Two side walls hold a golf ball scoop together at an underwater vehicle's nose, and hang it from its pivots. One design must serve both sides. Datum: the pivot; x aft, z up, in mm.

- One wall bolts to a servo horn with four M3 threads on a 14 mm circle, at 45° to x and z when the scoop is shut, and its centre screw, head 5.7 across, must stay reachable. The other turns on a 6 mm shoulder screw.
- Floor sheet: 3 thick, centred at (21.1, -102.5), falling aft at 12.9°. Front sheet: 3 thick, centred at (-11.2, -71.6), top leaning forward 15.9°. Each has a tab 28 wide, 3 long.
- A fixed plate's face runs from (31.4, -45) to (45.9, -113); stay ahead of it.
- The scoop swings forward by 75°. Stalled, the servo gives 3.4 N m.
- Cameras look past it and must not be blinded.
- Four a year.

The cameras decide the material: clear cast acrylic, 3 mm, which the laser cuts with a clean edge. As the sheet is flat, both sides take the same piece.

To make one piece serve both pivots, it has a 6.24 mm hole in the middle and four 3.4 mm holes round it. On the servo's side the centre hole passes the horn screw's head; on the other it runs on the shoulder.

A neck 24 mm wide reaches down 45 mm, then the cheek widens to enclose the ball. Its rear edge follows the fixed plate, just over 1 mm ahead of it. Two slots of 28.3 x 3.3 mm take the tabs, with play for cement, and their middles lie 5 mm inside the edge. The lower corners are rounded to 3 mm.

At stall, the neck's section through two screw holes sees 3,400 / 245 mm³ = 14 MPa, and each screw presses its hole with 13 MPa. Cast acrylic breaks at around 70.

The part in OpenSCAD (millimetres):

```openscad
// Scoop cheek, drawn flat: the origin is the pivot, x runs aft, y is the brief's z (up), and the sheet's thickness lies along the program's z.

$fn = 96;

CLEAR = 3.4;  // M3 clearance hole
HORN_PCD = 14;
CLEAR_T = 3;
TAB_W = 14;
TAB_PLAY = 0.3;
CHEEK = [[30, -45], [44.5, -113], [-8, -101], [-24, -45]];  // from the pivot: rear top, rear bottom, front bottom, front top
CHEEK_BOSS = 12;
WALL_INSET = 5;
PIVOT_D = 6;
CORNER_R = 3;
eps = 1;

function polar(r, angle) = [r * cos(angle), r * sin(angle)];

HORN_HOLES = [for (k = [0:3]) polar(HORN_PCD / 2, 45 + 90 * k)];

// The middle and slope of a wall that runs inside one edge of the cheeks.
function scoop_wall(start, end, short) =
    let (along = (end - start) / norm(end - start))
    [
        (start + end) / 2 + [along.y, -along.x] * WALL_INSET + along * (short[0] - short[1]) / 2,
        atan2(along.y, along.x)
    ];

SCOOP_FLOOR = scoop_wall(CHEEK[1], CHEEK[2], [3, 6.5]);
SCOOP_FRONT = scoop_wall(CHEEK[2], CHEEK[3], [2, 2]);

module outline() {
    // inner corners, where the neck meets the blade
    offset(r = -CORNER_R) offset(delta = CORNER_R) {
        // outer corners of the blade
        offset(r = CORNER_R) offset(delta = -CORNER_R)
            polygon(CHEEK);
        translate([-CHEEK_BOSS, CHEEK[0].y - eps])
            square([2 * CHEEK_BOSS, -CHEEK[0].y + eps]);
    }
    circle(CHEEK_BOSS);
}

module cheek() {
    linear_extrude(CLEAR_T)
        difference() {
            outline();
            circle(PIVOT_D / 2 + 0.12);
            for (p = HORN_HOLES)
                translate(p) circle(CLEAR / 2);
            for (wall = [SCOOP_FLOOR, SCOOP_FRONT])
                translate(wall[0]) rotate(wall[1])
                    square([2 * TAB_W + TAB_PLAY, CLEAR_T + TAB_PLAY], center = true);
        }
}

cheek();
```
